The compressor and the outer coil of a refrigerator are built up on a bench and slid onto the roof as one unit. They need a common base. Datum: the cabinet's middle and front plane, at the level of the roof threads' heads.

- Roof threads: M4 at x = ±142, y = 40 and 420.
- Compressor, 7.6 kg, on rubber mounts: M6 at x = ±88, y = 281 and 409. The screws end 8.4 mm below the base's upper face.
- Coil: M4 at x = ±118.1, y = 38 and 142. Fan holder: M4 at x = ±85, y = 168. Together about 2 kg.
- All stand on one level, and their screws go in from above.
- Neighbours leave room from x = -160 to 155.
- Warm, dry machine space. 1,500 a year.

Screws from above need threads in the base and room below it for their ends. So the base is a low table: one 1.5 mm galvanised sheet, laser-cut and folded into a hat section, with a top 263 mm wide and 410 mm long and a foot along each side.

The top is 12 mm high. The longest screws reach 8.4 mm down, which leaves 3.6 mm below them. The ten threads are clinch nuts pressed in from below: four M6 for the compressor, and six M4 for coil and fan holder. They need only round holes, of 8.7 and 5.4 mm.

The load is small. Two compressor feet put 37 N on the sheet, 42 mm from a side wall: 1,570 N mm. Over 200 mm of the length that is about 21 MPa. Four 4.8 mm holes in the feet take the roof screws, outside the table, where a driver reaches them with everything mounted.

The part in build123d (millimetres):

```python
"""Unit frame."""

from math import radians, tan
from build123d import *

STOUT = 1.5
CLEAR = 4.8
CLINCH = {4: 5.4, 6: 8.7}
FIN_T = 0.2
END_W = 120
FOOT_HOLE = (18, 52)
COND_L = 200
COND_Y = 90
FRAME, FRAME_Y, FRAME_SCREWS = (260, 410, 12), 230, (284, 380)
SHROUD_Y = COND_Y + END_W / 2
SHROUD_SCREWS = [(-85, 18), (85, 18)]
POT_Y = 345
POT_FEET = (176, 128)
SIDES = (-1, 1)


def grid(dx, dy, x=0, y=0):
    return [(x + i * dx / 2, y + j * dy / 2) for i in SIDES for j in SIDES]


def strip(points, t, radii=None):
    """Section of bent sheet. The metal lies left of the path; inside radii are one thickness unless given."""
    ways = [(Vector(b) - Vector(a)).normalized() for a, b in zip(points, points[1:])]
    stations = [(Vector(points[0]), ways[0])]
    for corner, a, b, r in zip(points[1:], ways, ways[1:], radii or [t] * len(ways)):
        setback = (r + t * (a.cross(b).Z > 0)) * tan(radians(a.get_angle(b) / 2))
        stations += [(Vector(corner) - a * setback, a), (Vector(corner) + b * setback, b)]
    stations.append((Vector(points[-1]), ways[-1]))
    near, far = [[at + Vector(-way.Y, way.X) * depth for at, way in stations] for depth in (0, t)]
    with BuildSketch() as section:
        with BuildLine():
            for k, way in enumerate(ways):
                for side in (near, far):
                    Line(side[2 * k:2 * k + 2])
                    if k:
                        TangentArc(side[2 * k], side[2 * k - 1], tangent=-way)
            Line(near[0], far[0])
            Line(near[-1], far[-1])
        make_face()
    return section.sketch


def feet(length):
    return grid(length + FIN_T + 2 * FOOT_HOLE[0], 2 * FOOT_HOLE[1])


x, z = FRAME[0] / 2, FRAME[2] - STOUT
with BuildPart() as part:
    with BuildSketch(Plane.XZ.offset(-FRAME_Y)):
        add(strip([(-x - 22, 0), (-x, 0), (-x, z), (x, z), (x, 0), (x + 22, 0)], STOUT))
    extrude(amount=FRAME[1] / 2, both=True)
    with Locations(*grid(*FRAME_SCREWS, y=FRAME_Y)):
        Hole(CLEAR / 2)
    with Locations(*grid(*POT_FEET, y=POT_Y)):
        Hole(CLINCH[6] / 2)
    with Locations(*[(x, y + COND_Y) for x, y in feet(COND_L)], *[(x, y + SHROUD_Y) for x, y in SHROUD_SCREWS]):
        Hole(CLINCH[4] / 2)

result = part.part
```
